Under the deck of a stainless cart, two of these pieces run lengthwise between the cross tubes, one at each side of the coupling that a robot pulls. They support the deck's middle and hold the long edges of the coupling plate.

The cross tubes are 40 mm square, with their centres 600 mm apart. The deck sheet lies on top of them, and the 5 mm coupling plate is welded underneath, 40 mm lower. That plate is 110 mm wide. Its sockets and their openings need the middle 77 mm free. Each piece's centre line is 60 mm from the cart's.

Reckon with 700 N at mid-length, and 290 N of pull along the cart. It is washed down with alkaline cleaner. 800 a year.

The gap between deck sheet and coupling plate is 40 mm, so a 40 mm square tube fills it and can be welded to both. I use 304 like the rest of the cart, for the cleaner and for sound welds.

The clear length between the cross tubes is 600 - 40 = 560 mm. The ends are sawn square and butt against flat tube walls. Centred 60 mm out, the tube starts 40 mm from the middle. That clears the sockets' 77 mm and still overlaps each edge of the coupling plate by 15 mm.

A 1.2 mm wall is enough. 700 N at mid-length bends it with 700 x 0.56 / 4 = 98 N m, and its 2,240 mm³ then see 44 MPa, against some 200 at yield. A thicker wall would only add weight to the cart. There are no holes. The tube is passivated with the welded cart.

The part in FreeCAD (millimetres):

```python
"""Stringer."""

import FreeCAD as App
import Part
from FreeCAD import Vector

TUBE, TUBE_R, LIGHT_WALL = 40, 3, 1.2
LEG_Y = 300


def rounded_bar(length, size, radius):
    bar = Part.makeBox(length, size, size, Vector(0, -size / 2, -size / 2))
    long_edges = [e for e in bar.Edges if e.BoundBox.XLength > length / 2]
    return bar.makeFillet(radius, long_edges)


def square_tube(length, wall):
    outer = rounded_bar(length, TUBE, TUBE_R)
    inner = rounded_bar(length, TUBE - 2 * wall, TUBE_R - wall)
    return outer.cut(inner)


result = square_tube(2 * LEG_Y - TUBE, LIGHT_WALL)
Part.show(result)
```
